At the top of a self-closing refrigerator door, a shaft 11.9 mm in diameter stands still while the door turns round it, and this part is the bearing between them. It sits in the open end of a square steel tube, 30 mm outside and 27 mm inside, flush with the door's top; one 4.2 mm screw enters the door 28 mm from the shaft's axis, toward the handle. The closer's mechanism is packed in grease and must draw out upward through the tube once this part is off. The door presses sideways with about 40 N, 8 mm is free above the door's top, the door's edge is 22 mm from the axis on the hinge side, and 2,000 pieces are needed a year.

Forty newtons on a 12 mm bore is a light load, so plain acetal against steel will do, and one moulding can be bearing, plug and lid.

A square spigot of 26.8 mm, 12 mm deep, centres the part in the 27 mm tube and stops it turning, so a single screw is enough. The 2 mm flange, 54 × 34 mm, covers the tube's end and keeps the grease in; it is offset 10 mm toward the handle to reach the screw. On the hinge side it ends 17 mm from the axis, inside the door's edge.

The bore is 12.05 mm at the top, 0.15 mm over the shaft, and widens downward by its draft, so the shaft is guided at the upper end.

A solid spigot would sink as it cools and spoil the bore. It is cored from below to a 2 mm outer wall, a 2 mm ring round the bore and four ribs of 1.4 mm.

The part in OpenSCAD (millimetres):

```openscad
// Closer head.

$fn = 96;

CLEAR = 5;
PIN_D = 12;
BUSH_FLANGE = 2;
CLOSER_W = 30;
CLOSER_T = 1.5;
HEAD_SCREW = [-28, 0];

across = CLOSER_W - 2 * CLOSER_T - 0.2;
wall = 2;
depth = 12;
rib = 1.4;
draft = depth * tan(0.6);  // inset over the depth of the head
bore_draft = (depth + BUSH_FLANGE) * tan(0.55);
eps = 0.01;

module holes(places, d, reach = 12) {
    for (place = places)
        translate(place) cylinder(d = d, h = 2 * reach, center = true);
}

// Rounded block on z = 0, its sides inset by low at the bottom and high at the top
module rounded_block(x, y, r, h, low = 0, high = 0) {
    hull()
        for (sx = [-1, 1], sy = [-1, 1])
            translate([sx * (x / 2 - r), sy * (y / 2 - r), 0])
                cylinder(r1 = r - low, r2 = r - high, h = h);
}

module drafted_rib() {
    rotate([90, 0, 90])
        linear_extrude(across - wall, center = true)
            polygon([
                [-rib / 2, -depth],
                [rib / 2, -depth],
                [rib / 2 + draft, 0],
                [-rib / 2 - draft, 0]
            ]);
}

difference() {
    union() {
        difference() {
            union() {
                translate([0, 0, -depth])
                    rounded_block(across, across, 3, depth, low = draft);
                translate([-10, 0, 0])
                    rounded_block(CLOSER_W + 24, CLOSER_W + 4, 3, BUSH_FLANGE);
            }
            // cored out between four ribs
            translate([0, 0, -(depth + eps)])
                rounded_block(across - 2 * wall, across - 2 * wall, 1,
                              depth + eps, high = draft);
        }
        for (angle = [0, 90])
            rotate([0, 0, angle]) drafted_rib();
        translate([0, 0, -depth])
            cylinder(r1 = PIN_D / 2 + wall, r2 = PIN_D / 2 + wall + draft, h = depth);
    }
    // pin bore, wider towards the bottom
    translate([0, 0, -depth - eps])
        cylinder(r1 = PIN_D / 2 + 0.025 + bore_draft, r2 = PIN_D / 2 + 0.025,
                 h = depth + BUSH_FLANGE + 2 * eps);
    holes([HEAD_SCREW], CLEAR);
}
```
